The solvent inlet of our rotary evaporator opens and shuts with a quarter turn of a tapered PTFE key. It needs a cross handle for thumb and finger, which should also show from a distance whether the valve is open.

The handle goes through a 4.91 mm hole across the key's head, which is 13.5 mm in diameter. That hole runs parallel to the key's flow hole. Its centre line stands 7 mm above the end of the glass barrel in which the key turns, and the key may sink 2.5 mm deeper as it wears. The barrel's rim is 22.6 mm across.

Starting the key takes an estimated 60 N mm, still to be tested. Ethanol, hexane and toluene get on the handle, and it goes into the autoclave at 121 °C with the key. We build 300 machines a year.

A plain round bar is enough for 60 N mm. It is turned from PTFE, which stands the solvents and the autoclave just as the key does.

At 5 mm it is 0.09 mm thicker than its hole and holds by that press fit alone. Each end narrows to 4 mm over the last millimetre, which leads it in. With the key worn fully down, 7 - 2.5 - 2.5 = 2 mm of air remains between bar and barrel.

The bar is 43 mm long and stands out 14.7 mm on each side of the head, past the barrel's rim, so fingers find both ends. It lies in line with the flow hole and so points along the tube when the valve is open. If one finger does all the work 18 mm from the centre, it pushes with 60 / 18 = 3.3 N. Where the bar leaves the head that gives 3.3 x 11.25 / 12.3 = 3 MPa, which PTFE can bear.

CAD program (build123d, mm):

```python
"""Key bar."""

from math import hypot, radians, sin, tan
from build123d import *

KEY_BAR_D = 5
KEY_BAR_L = 43
KEY_BAR = [(2, 0), (KEY_BAR_D / 2, 1), (KEY_BAR_D / 2, KEY_BAR_L - 1), (2, KEY_BAR_L)]


def arcs(points):
    """The profile with each rounded corner worked out as an arc."""
    out = []
    for i, p in enumerate(points):
        if len(p) != 3:
            out.append(p)
            continue
        corner = Vector(p[:2])
        a, b = [(Vector(q[:2]) - corner).normalized() for q in (points[i - 1], points[(i + 1) % len(points)])]
        half = radians(a.get_angle(b)) / 2
        start, end = corner + a * p[2] / tan(half), corner + b * p[2] / tan(half)
        mid = corner + (a + b).normalized() * p[2] * (1 / sin(half) - 1)
        out += [(start.X, start.Y), (end.X, end.Y, mid.X, mid.Y)]
    return out


def path(points, close=False):
    points = arcs(points)
    pairs = zip(points, points[1:] + [points[0][:2]] * close)
    return Wire([Edge.make_three_point_arc(a[:2], b[2:], b[:2]) if len(b) == 4 else Edge.make_line(a[:2], b) for a, b in pairs if hypot(a[0] - b[0], a[1] - b[1]) > 1e-6])


def outline(points):
    face = Face(path(points, close=True))
    return face if face.normal_at().Z > 0 else -face


def turned(section):
    with BuildPart() as body:
        with BuildSketch(Plane.XZ):
            add(section if isinstance(section, Face) else outline(section))
        revolve(axis=Axis.Z)
    return body.part


points = KEY_BAR

result = turned([(0, points[0][1]), *points, (0, points[-1][1])])
```
